Specify the stationary half of a small brushed motor that drives a servo's gear train: can, magnets, bearings and terminals. The rotor is settled.

Datum: the mounting face, z positive toward the gears.

- Rotor: 1.5 mm shaft from z −20.95 out through the front; armature 11.2 mm across and 10 mm long, centred on z −9.
- Case: round pocket 17.1 mm across, in which the motor is glued. Its end bears on the mounting face and has a 4.55 mm hole on the axis.
- Pinion on the shaft from z 1.5 up.
- Cover behind: floor at z −22.1. A ring on it, 4.8 mm inside and 6.8 mm outside, reaches z −21.3. It must catch the motor by the back of its can if the glue lets go.
- Two supply wires, 1.0 mm thick, are soldered on at the back and run out between the can and the cover's floor.

With this rotor it must give 6.7 mN m at 2.2 A and run at 17,000 rpm on 7.4 V. Quantity: 100,000 a year.

The pocket sets the diameter, so I work inward from it. A 17.0 mm can leaves 0.1 mm in the pocket. Its steel is 0.6 mm thick and closes the magnetic circuit. Inside that are 2.0 mm of magnet, with a bore of 11.8 mm, which leaves an air gap of 0.3 mm round the armature. The magnets are 10 mm long and centred on z −9, to match it.

The can is 21 mm long. A 4.5 mm nose, 1.0 mm high, centres the motor in the case's hole and ends 0.5 mm below the pinion. A closed boss of the same diameter stands 0.7 mm out at the back, inside the cover's ring. The shaft runs in holes 0.04 mm larger than itself.

The two solder tags sit 5.6 mm either side of the axis, clear of the ring, and are 0.7 mm long. That leaves 0.4 mm to the cover's floor, but only 0.1 mm once a loose can rests on the ring, so solder must not build up on their ends.

The ring sets the length of tags and boss. It stands 0.3 mm behind the can, but 1.0 mm tags would land on the floor after 0.1 mm and a 0.9 mm boss after 0.2 mm, and a loose motor would never reach it. When the can rests on the ring, 0.8 mm is left behind it, so tags and boss of 0.7 mm stay 0.1 mm off the floor.

The wires are in the way too: they are 1.0 mm thick in a space of 1.1 mm, so the can lands on them after 0.1 mm and the ring can't catch it. I have asked the wiring's designer to change them to 0.7 mm over their insulation, such as thin-walled 28 AWG, which leaves them 0.1 mm to spare. The model below doesn't include the wires.

This is bought as a finished motor with its rotor. The torque and speed are the supplier's ratings, to be tested on samples.

The model, in build123d:

```python
"""Motor. Can, magnets, brush cap and tags; the front face is at z = 0"""

from build123d import *

MOTOR_D = 17.0
MOTOR_L = 21.0
MOTOR_NOSE_D, MOTOR_NOSE_L, MOTOR_TAIL_L, MOTOR_SHAFT_D = 4.5, 1.0, 0.7, 1.5
CAN_T = 0.6
MAGNET_T = 2.0
ARMATURE_L = 10.0
END_CAP_T = 1.5
TAG_Y, TAG_L, TAG_T, TAG_H = 5.6, 2.0, 0.3, 0.7  # tags and tail stay off the cover's floor when the can rests on its 0.8 ring
UP = (Align.CENTER, Align.CENTER, Align.MIN)
DOWN = (Align.CENTER, Align.CENTER, Align.MAX)


def turned(profile):
    """A half section in the XZ plane, from (diameter, z) corners."""
    with BuildSketch(Plane.XZ) as section:
        Polygon(*[(d / 2, z) for d, z in profile], align=None)
    return section.sketch


shaft, room = MOTOR_SHAFT_D + 0.04, MOTOR_D - 2 * CAN_T
z_magnet = -MOTOR_L / 2 + END_CAP_T
with BuildPart() as motor:
    Cylinder(MOTOR_D / 2, MOTOR_L, align=DOWN)
    fillet(motor.edges().group_by(Axis.Z)[-1], CAN_T)
    Cylinder(MOTOR_NOSE_D / 2, MOTOR_NOSE_L, align=UP)
    with Locations((0, 0, -MOTOR_L)):
        Cylinder(MOTOR_NOSE_D / 2, MOTOR_TAIL_L, align=DOWN)
        with GridLocations(0, 2 * TAG_Y, 1, 2):
            Box(TAG_L, TAG_T, TAG_H, align=DOWN)
    revolve(turned([(0, MOTOR_NOSE_L), (shaft, MOTOR_NOSE_L), (shaft, -CAN_T), (room, -CAN_T), (room, z_magnet + ARMATURE_L / 2), (room - 2 * MAGNET_T, z_magnet + ARMATURE_L / 2),
                    (room - 2 * MAGNET_T, z_magnet - ARMATURE_L / 2), (room, z_magnet - ARMATURE_L / 2), (room, END_CAP_T - MOTOR_L), (shaft, END_CAP_T - MOTOR_L),
                    (shaft, -MOTOR_L), (0, -MOTOR_L)]), Axis.Z, mode=Mode.SUBTRACT)

result = motor.part
```
